Small toothed belts carry the motion along a robot's wrist, one to one. Design the belt wheel for the shafts' ends.

The shaft is 8 mm thick, with a 2 × 2 × 10 mm key that stands 0.8 mm proud. There are 14 mm of shaft between the last bearing's inner ring, 11.5 mm across, and the shaft's end; the key and the belt are centred in that length. The belt is HTD 5M, 9 mm wide, and its length suits 24 teeth. Every belt runs over two wheels and must not walk off.

Peak torque is 0.64 Nm and top speed 6,000 rpm, with frequent reversals. The space is dry and covered. The wheel must come off with hand tools. We use 2,400 a year.

Frequent reversals call for a light wheel, so it is 6061-T6. The blank is turned, and the 24 grooves are then milled, 2.2 mm deep in a 37 mm rim.

There is only one flange, 42 mm across. The second wheel of the belt faces the other way, so the belt is held on both sides, and each wheel stays open to the mill at one end. The toothed rim is 10.7 mm wide for the 9 mm belt.

A 12 mm hub stands 1 mm proud at each end. It touches the bearing's inner ring and keeps the rim off the parts that don't turn. With it the wheel fills the 14 mm.

The key carries the torque: 0.64 Nm / 4 mm = 160 N. Its straight sides are 8 mm long, but the set screw's hole is wider than the keyway and takes 3.5 mm out of each side. That leaves about 0.8 × 4.5 mm, or 44 MPa, which the aluminium bears. An M4 set screw through the rim presses on the key and only keeps the wheel from sliding. Loosened, it lets the wheel come off.

The model, in FreeCAD:

```python
"""Pulley."""

import math
import FreeCAD as App
import Part
from FreeCAD import Vector

LEAD_IN = 0.5
SMALL_KEY = 2
SMALL_KEY_PROUD = 0.8
PULLEY_TEETH = 24
PULLEY_D = 37
GROOVE_DEPTH, GROOVE_R, GROOVE_FLANK, GROOVE_TIP_R = 2.2, 1.65, 6, 0.5  # HTD 5M
SHAFT_D = 8
PULLEY_L = 14
SET_SCREW_D = 4
UP = Vector(0, 0, 1)
EAST = Vector(1, 0, 0)


def polar(r, degrees):
    return Vector(r * math.cos(math.radians(degrees)), r * math.sin(math.radians(degrees)), 0)


def spun(points):
    """The solid that a half section of (radius, height) sweeps about z."""
    section = [Vector(r, 0, z) for r, z in points]
    return Part.Face(Part.makePolygon(section + section[:1])).revolve(Vector(), UP, 360)


def contour(steps, way):
    """(radius, z) along the steps of a turned shape, each proud corner chamfered; way is 1 outside, -1 inside."""
    points, z = [], 0
    for k, (d, length) in enumerate(steps):
        drops = [way * (d - steps[j][0]) / 2 if 0 <= j < len(steps) else 2 for j in (k - 1, k + 1)]
        a, b = (0 if drop <= 0 else LEAD_IN if min(drop, length) >= 2 else 0.3 for drop in drops)
        points += [(d / 2 - way * a, z), (d / 2, z + a)] if a else [(d / 2, z)]
        z += length
        points += [(d / 2, z - b), (d / 2 - way * b, z)] if b else [(d / 2, z)]
    return points


outer = [(12, 1), (42, 1.3), (PULLEY_D, 10.7), (12, 1)]  # the two of a belt face opposite ways
inner = [(SHAFT_D, PULLEY_L)]


def groove_side():
    """One side of the HTD groove on +x: bottom, both ends of the flank, the middle of the tip's round, and where that round meets the rim."""
    centre, flank = Vector(PULLEY_D / 2 - GROOVE_DEPTH + GROOVE_R, 0, 0), polar(1, GROOVE_FLANK)
    normal = polar(1, GROOVE_FLANK + 90)
    start = centre + normal * (GROOVE_R + GROOVE_TIP_R)
    tip = start + flank * (math.sqrt((PULLEY_D / 2 - GROOVE_TIP_R) ** 2 - start.dot(normal) ** 2) - start.dot(flank))
    outward = Vector(tip).normalize()
    return (
        centre - Vector(GROOVE_R, 0, 0),
        centre + normal * GROOVE_R,
        tip - normal * GROOVE_TIP_R,
        tip + (outward - normal).normalize() * GROOVE_TIP_R,
        tip + outward * GROOVE_TIP_R,
    )


def opposite(p):
    return Vector(p.x, -p.y, p.z)


bottom, foot, top, crest, rim = groove_side()
corner = Vector(PULLEY_D, rim.y, 0)
outline = Part.Wire([
    Part.Arc(opposite(foot), bottom, foot).toShape(),
    Part.LineSegment(foot, top).toShape(),
    Part.Arc(top, crest, rim).toShape(),
    Part.LineSegment(rim, corner).toShape(),
    Part.LineSegment(corner, opposite(corner)).toShape(),
    Part.LineSegment(opposite(corner), opposite(rim)).toShape(),
    Part.Arc(opposite(rim), opposite(crest), opposite(top)).toShape(),
    Part.LineSegment(opposite(top), opposite(foot)).toShape(),
])
groove = Part.Face(outline).extrude(UP * PULLEY_L)
groove.translate(UP * (outer[0][1] + outer[1][1]))

pulley = spun(contour(outer, 1) + contour(inner, -1)[::-1])
pulley = pulley.cut([groove.rotated(Vector(), UP, k * 360 / PULLEY_TEETH) for k in range(PULLEY_TEETH)])

# keyway
keyway_to = SHAFT_D / 2 + SMALL_KEY_PROUD + 0.2
pulley = pulley.cut(Part.makeBox(keyway_to, SMALL_KEY, PULLEY_L, Vector(0, -SMALL_KEY / 2, 0)))

# set screw
pulley = pulley.cut(Part.makeCylinder(SET_SCREW_D / 2, PULLEY_D / 2, Vector(0, 0, PULLEY_L / 2), EAST))

result = pulley
Part.show(result)
```
